The outer housing of a rotary oil union floats on a turning spool. Something must keep that housing from turning with it, without loading its bearings.
- Datum: the spool's axis, top of the housing z = 0.
- The housing is 124 mm across, with four M6 threads on a 106 mm circle at 45° to the x axis.
- A fixed plate stands across the x axis from x = 132 to 142. Its upper edge is at z = 8.5, with an open notch 31 mm wide reaching down to z = -5.5.
- A thrust washer, a circlip and the spool's end stand up through the middle and need 84 mm clear.
- Nothing may rise above z = 9.5, where the excavator's coupler moves.
- Worst load: 1,100 N m, if the union seizes.
- Rain and mud collect on top and must run off. 300 a year.

With 9.5 mm of height, the arm is a flat 8 mm S355 plate, profile-cut and zinc plated. Four countersunk M6 screws hold it, so no heads stand up into the coupler's room.

Its tongue is 30 mm wide in the 31 mm notch. That play lets the housing float, and the tongue reaches x = 152, 10 mm past the plate. A seized union would press on it with 1,100 / 0.137 = 8 kN. Where the tongue starts to widen, 39 mm further in, 8 kN bends the 30 x 8 mm section to about 260 MPa, below the yield of S355. A 20 mm radius leads each side of the tongue into the disc.

An 88 mm hole clears the washer, circlip and spool. On its own it would be a cup full of water above the seals, so a 10 mm slit runs out through the rim opposite the tongue.

The model, in FreeCAD:

```python
"""Torque arm."""

import math
import FreeCAD as App
import Part
from FreeCAD import Vector

M6_CLEAR = 6.6
M6_SINK_D = 13.6
UNION_D = 124
ARM_T, ARM_TONGUE, ARM_REACH = 8, 30, 152
ARM_SCREW_CIRCLE = 106
ARM_SCREWS = 4
ARM_HOLE = 88  # thrust washer and circlip lie inside the arm, out of the coupler's way
ARM_DRAIN_W = 10  # lets water out of that hole


def polar(radius, angle, centre=(0, 0)):
    return (centre[0] + radius * math.cos(math.radians(angle)), centre[1] + radius * math.sin(math.radians(angle)))


def bolt_circle(diameter, count, start):
    return [polar(diameter / 2, start + k * 360 / count) for k in range(count)]


def outline(*corners):
    """A face through corners (x, y), or (x, y, radius) where the corner is rounded."""
    points, ends, edges = [Vector(c[0], c[1], 0) for c in corners], [], []
    for k, corner in enumerate(corners):
        here = points[k]
        if len(corner) == 2:
            ends.append((here, None, here))
            continue
        back, ahead = (points[k - 1] - here).normalize(), (points[(k + 1) % len(points)] - here).normalize()
        half = back.getAngle(ahead) / 2
        leg, rise = corner[2] / math.tan(half), corner[2] / math.sin(half) - corner[2]
        ends.append((here + back * leg, here + (back + ahead).normalize() * rise, here + ahead * leg))
    for k, (start, middle, end) in enumerate(ends):
        if (start - ends[k - 1][2]).Length > 1e-4:
            edges.append(Part.LineSegment(ends[k - 1][2], start).toShape())
        if middle is not None:
            edges.append(Part.Arc(start, middle, end).toShape())
    return Part.Face(Part.Wire(edges))


def lobe(before, centre, radius, after):
    """The two rounded corners that lead an outline anticlockwise round a pin, from one corner to the next."""
    def touch(point, side):
        dx, dy = point[0] - centre[0], point[1] - centre[1]
        return math.degrees(math.atan2(dy, dx) + side * math.acos(radius / math.hypot(dx, dy)))
    start = touch(before, 1)
    quarter = (touch(after, -1) - start) % 360 / 4
    return [(*polar(radius / math.cos(math.radians(quarter)), start + k * quarter, centre), radius) for k in (1, 3)]


ARM_SCREWS_AT = bolt_circle(ARM_SCREW_CIRCLE, ARM_SCREWS, 45)

root = (UNION_D / 2 + 30, ARM_TONGUE / 2, 20)
arm = outline((ARM_REACH, -ARM_TONGUE / 2, 4), (ARM_REACH, ARM_TONGUE / 2, 4), root,
              *lobe(root, (0, 0), UNION_D / 2, (root[0], -root[1])),
              (root[0], -root[1], root[2])).extrude(Vector(0, 0, ARM_T))

# the hole's seam is turned into the drain
hole = Part.makeCylinder(ARM_HOLE / 2, ARM_T).rotated(Vector(0, 0, 0), Vector(0, 0, 1), 180)
arm = arm.cut(hole)
arm = arm.cut(Part.makeBox(UNION_D, ARM_DRAIN_W, ARM_T, Vector(-UNION_D, -ARM_DRAIN_W / 2, 0)))

for at in ARM_SCREWS_AT:
    arm = arm.cut(Part.makeCylinder(M6_CLEAR / 2, ARM_T, Vector(*at, 0)))
    # 90 degree countersink, as deep as its radius
    arm = arm.cut(Part.makeCone(0, M6_SINK_D / 2, M6_SINK_D / 2, Vector(*at, ARM_T - M6_SINK_D / 2)))

result = arm
Part.show(result)
```
